The panel that holds the cutlery in a sideboard drawer: 5 kg, spread out. It also keeps the drawer square.

Measure x from the drawer's middle, y back from its face and z from the underside of the drawer's back. The sides' inner faces are at x = ±203, and the front's is at y = 25. All three have a groove 6 mm deep, from z = -5 to 0.2. The side grooves run on to the rear. The back is 18 mm thick, from y = 311 to 329, and stands on your panel. It has pilots for 3 × 20 mm screws in its underside, at x = ±100, y = 320. The drawer's lower edge is at z = -16, and nothing may hang below it.

The panel goes in last, from behind, once the rest is glued. Timber moisture varies from 8 to 12%. Four drawers per cabinet at 200 cabinets makes 800 a year.

Plywood keeps its size as the moisture changes, so it can fill its grooves and brace the drawer. A 6 mm sheet is enough: 50 N spread over the 286 mm from front to back gives 1,790 / 2,440 = 0.7 N/mm².

Sheet thickness varies from batch to batch, but the grooves do not. The edges are therefore routed from below to a tongue 5 mm thick, flush with the upper face. The tongues reach 5.5 mm into the 6 mm grooves, which leaves the panel room to slide in. It is 417 mm wide over the tongues.

The panel slides in under the drawer's back. Two screws from below then hold it there, countersunk so that nothing hangs down. It is sawn to size, tongued on the router and drilled in a jig.

The model, in FreeCAD:

```python
"""Drawer bottom. x and y are the brief's; z = 0 is the panel's underside, 6 mm below the underside of the drawer's back."""

import FreeCAD as App
import Part
from FreeCAD import Vector

END_ROOM = 0.5
SMALL_SCREW = 3
FRONT_W = 450
FRONT_T = 25
POST_D = 45
STRIP_T = 10
SIDE_T = 12
SIDE_X = FRONT_W / 2 - STRIP_T - SIDE_T  # inner face of a drawer side
BOTTOM_T = 6
BOTTOM_TONGUE_T = 5
BOTTOM_GROOVE = 6
DRAWER_BACK_T = 18
TRAVEL = 250  # two thirds out, a turn button on the back meets the rail above
BUTTON_T = 16
DRAWER_BACK_Y = POST_D + TRAVEL + BUTTON_T + DRAWER_BACK_T / 2
BOTTOM_SCREW_X = (-100, 100)


def block(x, y, z):
    """A box over three spans."""
    size = [b - a for a, b in (x, y, z)]
    return Part.makeBox(*size, Vector(x[0], y[0], z[0]))


def about(size, middle=0):
    return middle - size / 2, middle + size / 2


tongue, rear = BOTTOM_GROOVE - END_ROOM, DRAWER_BACK_Y + DRAWER_BACK_T / 2
bottom = (
    block(about(2 * (SIDE_X + tongue)), (FRONT_T - tongue, rear + BOTTOM_GROOVE), (BOTTOM_T - BOTTOM_TONGUE_T, BOTTOM_T))
    .fuse(block(about(2 * (SIDE_X - END_ROOM)), (FRONT_T + END_ROOM, rear), (0, BOTTOM_T)))
    .removeSplitter()
)

head_r = SMALL_SCREW + 0.1
for x in BOTTOM_SCREW_X:
    at = Vector(x, DRAWER_BACK_Y, 0)
    bottom = bottom.cut(Part.makeCylinder((SMALL_SCREW + 0.5) / 2, BOTTOM_T, at))
    bottom = bottom.cut(Part.makeCone(head_r, 0, head_r, at))  # 90 degree countersink

result = bottom
Part.show(result)
```
